Behind the contact carrier of a 230 V, 32 A plug, a cover has to house three wire terminals, keep them apart and take the push on the pins. 200,000 a year. Depths run back from the ledge's front face.
- Ledge: rear face at 2.5 mm, 44 mm bore, inside a 57.2 mm spigot. A 2 mm locating rib at 6 o'clock reaches in to 20 mm radius, down to 7 mm.
- Terminals: 11 mm barrels from 10 to 29 mm, on a 25 mm circle at 2, 6 and 10 o'clock. Each has a flat 4.5 mm from its axis, facing 12 o'clock, over the last 2 mm; it must not turn.
- Wires enter from behind into 4.2 mm bores.
- M4 screws with 7 mm heads, at 22.5 mm, all driven from 12 o'clock.
- Carrier: three 6.4 mm bosses end at 10 mm, on a 36 mm circle at 12, 4 and 8 o'clock, for 2.9 × 13 tapping screws needing 9 mm of grip.

Live terminals call for flame-retardant, stiff PA6-GF30 V0. The chambers open forward and the screw windows toward 12 o'clock, so a two-part mould can shut off in the windows at 2.5° without side cores.

A 49 mm skirt bears on the ledge, notched for the rib. The deck lies at 10.2 mm, clear of the bosses, so the screws load the ledge. Their heads seat at 14 mm, which leaves 13 − 4 = 9 mm in the bosses.

Each chamber is 11.7 mm wide at its mouth, with walls of 1.6 mm that thin to 1.1 mm beside the earth's window. The windows are 7.8 mm wide there and pass the 7 mm heads. The earth's window runs up between the other two chambers, whose walls insulate it; a slim blade is needed.

The barrels stand in seats at 29.4 mm, with 0.4 mm of end play. A flat in each seat, with a sloped lead-in, stops the pin turning. Behind it a funnel narrows from 7.8 to 5.2 mm and guides the strands to the bore.

The part in CadQuery (millimetres):

```python
"""Terminal cover."""

from math import cos, radians, sin, sqrt, tan
import cadquery as cq

PLAY = 0.2  # between moulded pieces
WALL = 2
DRAFT, SHUT_OFF = 0.6, 2.5  # degrees; the second where tool steel shuts on steel
PIN_CIRCLE_R = 25 / 2
POLES = [(PIN_CIRCLE_R * cos(radians(a)), PIN_CIRCLE_R * sin(radians(a))) for a in (30, 150, 270)]
BARREL_D, SHOULDER_Z, BARREL_END_Z, FLAT_Y, FLAT_L = 11, -10, -29, 4.5, 2
WIRE_D = 4.2
LEAD_IN = 0.5
NIP = 0.2  # the bosses end short of the cover, so that the screws pinch the ledge
LEDGE_Z = -2.5
DECK_Z = SHOULDER_Z - NIP
COVER_R = 24.5
INDEX_Z = -7
WINDOW_W, WINDOW_Y, CHAMBER_WALL = 7.8, 14.4, 1.6
SEAT_Z = BARREL_END_Z - NIP - PLAY  # the pins float
BOSS_D = 6.4
FIXING_Z = -14
BOSS_CIRCLE_R = 18
BOSSES = [(BOSS_CIRCLE_R * cos(radians(a)), BOSS_CIRCLE_R * sin(radians(a))) for a in (90, 210, 330)]


def lean(length, angle=DRAFT):
    return abs(length) * tan(radians(angle))


def keyhole(x, y, z, grow):
    """A chamber's outline at one height: a circle, and a window that runs out past WINDOW_Y."""
    radius = BARREL_D / 2 + 0.35 + grow
    half = WINDOW_W / 2 + grow
    neck = sqrt(radius**2 - half**2)
    end = WINDOW_Y + WALL - y
    return (
        cq.Workplane("XY", origin=(x, y, z))
        .moveTo(half, neck)
        .lineTo(half, end)
        .lineTo(-half, end)
        .lineTo(-half, neck)
        .threePointArc((0, -radius), (half, neck))
        .close()
        .val()
    )


def chambers(wall, end_z):
    """The three terminal chambers, each with a screw window toward +Y, grown by the wall."""
    depth = DECK_Z - end_z
    rooms = [
        cq.Solid.makeLoft([keyhole(x, y, DECK_Z, wall), keyhole(x, y, end_z, wall - lean(depth))])
        for x, y in POLES
    ]
    window_side = (
        cq.Workplane("YZ")
        .polyline([(-COVER_R, DECK_Z), (WINDOW_Y, DECK_Z),
                   (WINDOW_Y - lean(depth, SHUT_OFF), end_z), (-COVER_R, end_z)])
        .close()
        .extrude(COVER_R, both=True)
    )
    return cq.Workplane("XY").add(rooms).combine().intersect(window_side)


def index_notch():
    """The index rib's room in the cover's skirt."""
    half = (WALL + 3 * PLAY) / 2
    end_z = INDEX_Z - 2 * PLAY
    end_half = half - lean(LEDGE_Z - end_z, SHUT_OFF)
    return (
        cq.Workplane("XZ", origin=(0, -COVER_R, 0))
        .polyline([(-half, LEDGE_Z), (half, LEDGE_Z), (end_half, end_z), (-end_half, end_z)])
        .close()
        .extrude(3 * WALL / 2, both=True)
    )


back = SEAT_Z - WALL
cover = (
    cq.Workplane("XZ")
    .polyline([(0, DECK_Z), (COVER_R - WALL, DECK_Z), (COVER_R - WALL + 0.2, LEDGE_Z), (COVER_R, LEDGE_Z),
               (COVER_R - 0.2, DECK_Z - WALL), (0, DECK_Z - WALL)])
    .close()
    .revolve(360, (0, 0, 0), (0, 1, 0))
)
cover = cover.edges("%CIRCLE").edges("<<Z[1]").fillet(0.6)
cover = cover.edges("%CIRCLE").edges("<Z").fillet(2)
cover = cover.union(chambers(CHAMBER_WALL, back)).cut(chambers(0, SEAT_Z + FLAT_L))

for x, y in POLES:
    # the flat in the seat keeps the pin from turning
    flat = (
        cq.Workplane("XY", origin=(x, y + FLAT_Y + PLAY / 2 + 1, SEAT_Z))
        .rect(BARREL_D, 2)
        .extrude(FLAT_L)
    )
    seat = (
        cq.Workplane("XY", origin=(x, y, SEAT_Z))
        .circle((BARREL_D + PLAY) / 2)
        .extrude(FLAT_L)
        .cut(flat)
    )
    # lead-in to the flat
    lead_in = (
        cq.Workplane("XY")
        .box(BARREL_D / 2, 2 * LEAD_IN, 2 * LEAD_IN)
        .rotate((0, 0, 0), (1, 0, 0), 45)
        .translate((x, y + FLAT_Y, SEAT_Z + FLAT_L))
    )
    # wire funnel
    funnel = cq.Solid.makeCone(WIRE_D / 2 + 1.8, WIRE_D / 2 + LEAD_IN, WALL, pnt=cq.Vector(x, y, back))
    cover = cover.cut(seat).cut(lead_in).cut(cq.Workplane(obj=funnel))

cover = cover.cut(index_notch())

fixing = cq.Workplane("XY", origin=(0, 0, FIXING_Z))
bosses = fixing.pushPoints(BOSSES).circle(BOSS_D / 2).extrude(DECK_Z - FIXING_Z)
cover = cover.union(bosses)
holes = (
    cq.Workplane("XY", origin=(0, 0, FIXING_Z - 1))
    .pushPoints(BOSSES)
    .circle(3.2 / 2)
    .extrude(DECK_Z - FIXING_Z + 2)
)
cover = cover.cut(holes)

result = cover
```
